A drone's camera tilts between the two arms of a fork. A motor drives one side; this part carries the free side on the end of the other arm.

Datum: where the tilt axis crosses the fork tube's axis; "inward" is toward the camera.
- Fork tube: 25 diameter, its end 18 from the tilt axis, with an upright 3.4 mm cross hole at 31.
- Axle: a shoulder screw of 8 mm nominal diameter, 7.96 as made, put in from outside. Its shoulder runs from 10 outward to 20 inward, where it screws into the camera's carrier. Its head is 13 across and 5.5 tall.
- The carrier turns with the axle through 135° and starts at 20 inward.
- Load: 100 N across the axle in a hard landing.
- Little friction, no rattle, dusty air.
- 60 a year.

Low friction without play calls for a ball bearing. A sealed 608 fits the 8 mm axle, keeps dust out and is far stronger than 100 N needs. I mill its holder from 6061 bar, with a bored seat 0.01 mm under the bearing's 22 mm, so it presses in tight.

The seat opens outward. The bearing goes in against a shoulder with an 18 mm hole, which touches only the outer ring and lets the axle through. The axle is 0.04 mm slack in the inner ring and its head stops 1 mm short of it, so retaining compound must fix the two together; dry, the axle would rattle. The body is 32 mm thick: the screw's head sinks inside it, and 4 mm of air remains before the turning carrier. Around the bearing 5 mm of metal is left.

Toward the fork the body becomes a round socket, 31.5 mm outside. It takes 26 mm of tube with 0.1 mm a side for glue. An M3 screw crosses socket and tube as a second hold, its head in a spot face and its thread in the far wall. The end away from the tube is rounded.

CAD program (CadQuery, mm):

```python
"""Tilt idler. The origin is the brief's datum; z runs inward along the tilt axis, the fork tube lies toward -x, and y points down."""

import cadquery as cq

CLEAR = {3: 3.4, 4: 4.5, 5: 5.5, 6: 6.6}  # ISO 273 medium
BEARINGS = {"698": (8, 19, 6), "624": (4, 13, 5), "608": (8, 22, 7), "7904": (20, 37, 9)}
BOND = 0.2  # glue line
TIGHT = 0.01  # the bearing's seat is this much under size (N7)
STRUT = dict(d=25, wall=0.8)
IDLER = dict(d=32, half=15, seat=18, mouth=44, bolt=31, spot=14.3, bearing_z=-9)


def bearing_seat(name):
    """Diameter and width of the seat for an ISO 15 ball bearing."""
    _, outside, width = BEARINGS[name]
    return outside - TIGHT, width


def drill(plane, point, d, depth):
    """A cylinder from the point along the plane's normal, or against it if depth is negative."""
    return cq.Workplane(plane, origin=point).circle(d / 2).extrude(depth)


r = IDLER["d"] / 2
seat, width = bearing_seat("608")

body = cq.Workplane("XY").box(IDLER["d"], IDLER["d"], 2 * (IDLER["half"] + 1)).edges("|Z and >X").fillet(r - 1)
socket = cq.Workplane("YZ", origin=(-IDLER["mouth"], 0, 0)).circle((IDLER["d"] - 0.5) / 2).extrude(IDLER["mouth"] - r)

result = (
    body.union(socket)
    .cut(drill("YZ", (-IDLER["mouth"], 0, 0), STRUT["d"] + BOND, IDLER["mouth"] - IDLER["seat"]))
    .cut(drill("XY", (0, 0, IDLER["bearing_z"] + width), seat, -IDLER["d"]))
    .cut(drill("XY", (0, 0, -r), 18, IDLER["d"]))
    # the XZ plane's normal is -y
    .cut(drill("XZ", (-IDLER["bolt"], 0, 0), CLEAR[3], -r))
    .cut(drill("XZ", (-IDLER["bolt"], IDLER["spot"], 0), 6.5, -r))
    .cut(drill("XZ", (-IDLER["bolt"], 0, 0), 3, r))
)
```
